The upper edge of a factory cart's shell is stiffened by a steel lip, 4 mm thick. This part joins the lip to the frame at a screw that also holds the deck.

- Datum: the outer face of the frame's side rail.
- The lip's inner face is 29.5 mm out from the datum, and the part becomes one with it.
- A lug on the rail carries an M8 thread 11 mm out. The deck lies 4 mm above the lug, level with the lip's top, and the screw clamps down through deck and part.
- Shell and frame are both weldments. The shell needs 2 mm of play to the rail, and the hole must allow for misalignment.
- Lifting the empty cart by its shell puts 160 N upward on each part.
- It is used indoors. 800 a year are needed.

The gap between lug and deck is 4 mm, so the tab is 4 mm plate and fills it. S235 is cut by laser and welded edge-on to the lip.

It starts 2 mm from the rail, which keeps the shell's play, and runs 27.5 mm out to the lip. The hole is 11 mm for an M8 screw, so the tab can sit 1.5 mm off in any direction and still be clamped.

Width follows from the lift. The 160 N act at the lip, 18.5 mm from the screw, and bend the tab with 3 N m. At 36 mm wide, 25 mm of plate remains beside the hole: 67 mm³, so 44 MPa. The width also gives a longer weld on the lip.

The two inner corners are rounded to 6 mm.

The model, in build123d:

```python
"""Lip tab. The deck screw clamps it between deck and lug, which ties the shell's top to the frame."""

from build123d import *

WIDTH = 460
SKIN = 1.5
LIP_T = 4
LIP_TAB_W = 36
LIP_TAB_HOLE = 11
SHELL_PLAY = 2  # all round between shell and frame, for two weldments and their coats
TUBE = 20
RAIL_Y = 185
LUG_HOLE = 11

with BuildPart() as tab:
    with BuildSketch() as outline:
        with Locations((SHELL_PLAY, 0)):
            Rectangle(WIDTH / 2 - SKIN - LIP_T - RAIL_Y - TUBE / 2 - SHELL_PLAY, LIP_TAB_W, align=(Align.MIN, Align.CENTER))
        fillet(outline.vertices().group_by(Axis.X)[0], 6)
        with Locations((LUG_HOLE, 0)):
            Circle(LIP_TAB_HOLE / 2, mode=Mode.SUBTRACT)
    extrude(amount=LIP_T)

result = tab.part
```
